- Carries four lamps and the whole weight of a ceiling lantern; it also reflects light downward.
- Datum: plate centre, x towards the middle of one side of the octagon.
- Fits an octagonal recess 268 mm across flats. A flange covers its top from 228 mm across flats outward.
- Eight M4 studs pass through on a 133 mm radius, at 22.5 degrees and every 45 degrees on.
- Four lamp arms at radius 94 mm, at 67.5 degrees and every 90 degrees on. Each has a 10.3 mm threaded nipple and a key 3 mm wide, 1.6 mm long and 1 mm high, centred 6.2 mm from the nipple's axis. The key points 146 degrees anticlockwise from the outward radius, seen from above.
- An M4 earth stud is fixed at x = -123 mm.
- Two M4 screws with 8 mm heads hang from the ceiling at x = ±24 mm. The lantern must hook on without removing them, and stay on.
- Proof load: 98 N over both screws.
- Yearly need: 20,000.

Nearly everything here is a flat pattern of holes, so the plate is stamped from 1.2 mm DC01 steel and powder coated white. Aluminium of the same thickness would bend about three times as far under the hanging load.

It is 266 mm across flats, about 1 mm clear of the recess on each side. The lamp holes are 10.5 mm with a notch 3.4 mm wide, which gives the key 0.2 mm a side and sets each lamp's direction.

For the hanging screws there are two keyholes: a 9.5 mm hole passes the head, and after a 10 mm slide the head bears on both sides of a 4.5 mm slot. Two half-sheared pegs, 0.7 mm high, stand beside each slot on the underside. They clear the seated head by about 0.4 mm and stop it sliding back.

The earth stud's hole is 4 mm, for clinching, and stays free of paint. The 98 N proof load still has to be tested round the keyholes.

The model, in CadQuery:

```python
"""Socket plate."""

import cadquery as cq

SIDES, MITRE = 8, 22.5  # octagons are sized from the centre to a flat
M4 = 4
M4_CLEAR = 4.5
IPS_CLEAR = 10.5
EARTH_X = -123
PLATE_FLAT = 133
PLATE_T, BLANK_CORNER = 1.2, 3
KEYHOLE_D, KEYHOLE_TRAVEL, PUNCH_CORNER = 9.5, 10, 0.6
PEG_D, PEG_H, PEG_X, PEG_Y = 3, 0.7, 3.5, 4.7  # from the hanging screw
RIB_CIRCLE = 133
ARM_CIRCLE = 94
ARM_SWING = 146
KEY_CIRCLE = 6.2
KEY_L = 1.6
KEY_W = 3
KEY_PLAY = 0.2
HANGER_X = 24
SIDE_ANGLES = [k * 360 / SIDES for k in range(SIDES)]
CORNER_ANGLES = [a + MITRE for a in SIDE_ANGLES]
LAMP_ANGLES = CORNER_ANGLES[1::2]
HANGERS = (-HANGER_X, HANGER_X)
PEGS = [(x + PEG_X, y) for x in HANGERS for y in (-PEG_Y, PEG_Y)]


def notched_hole(d, width, reach):
    """A round hole with a round-cornered notch toward +x."""
    notch = cq.Workplane("XY").center(reach / 2, 0).rect(reach, width).extrude(PLATE_T)
    return (
        cq.Workplane("XY")
        .circle(d / 2)
        .extrude(PLATE_T)
        .union(notch)
        .edges("|Z")
        .fillet(PUNCH_CORNER)
    )


def plate_openings():
    """A notched hole for each arm's nipple and key, and a keyhole for each hanging screw."""
    arm_hole = notched_hole(
        IPS_CLEAR, KEY_W + 2 * KEY_PLAY, KEY_CIRCLE + KEY_L / 2 + KEY_PLAY
    )
    arm_hole = arm_hole.rotate((0, 0, 0), (0, 0, 1), ARM_SWING).translate((ARM_CIRCLE, 0, 0))
    keyhole = (
        cq.Workplane("XY")
        .center(KEYHOLE_TRAVEL / 2, 0)
        .slot2D(KEYHOLE_TRAVEL + M4_CLEAR, M4_CLEAR)
        .extrude(PLATE_T)
        .union(
            cq.Workplane("XY")
            .center(KEYHOLE_TRAVEL, 0)
            .circle(KEYHOLE_D / 2)
            .extrude(PLATE_T)
        )
        .edges("|Z")
        .edges(cq.selectors.BoxSelector((1, -KEYHOLE_D, -1), (KEYHOLE_TRAVEL, KEYHOLE_D, PLATE_T + 1)))
        .fillet(PUNCH_CORNER)
    )
    return [arm_hole.rotate((0, 0, 0), (0, 0, 1), a) for a in LAMP_ANGLES] + [
        keyhole.translate((x, 0, 0)) for x in HANGERS
    ]


plate = (
    cq.Workplane("XY")
    .polygon(SIDES, 2 * PLATE_FLAT, circumscribed=True)
    .extrude(PLATE_T)
    .edges("|Z")
    .fillet(BLANK_CORNER)
    .faces(">Z")
    .workplane(origin=(0, 0, 0))
    .polarArray(RIB_CIRCLE, MITRE, 360, SIDES)
    .hole(M4_CLEAR)
    .faces(">Z")
    .workplane(origin=(0, 0, 0))
    .pushPoints([(EARTH_X, 0)])  # for the clinched earth stud
    .hole(M4)
)
for opening in plate_openings():
    plate = plate.cut(opening)

# half-sheared pegs keep each screw's head at the end of its keyhole
pegs = cq.Workplane("XY").pushPoints(PEGS).circle(PEG_D / 2).extrude(-PEG_H)
plate = plate.union(pegs).cut(pegs.translate((0, 0, PLATE_T)))

result = plate
```
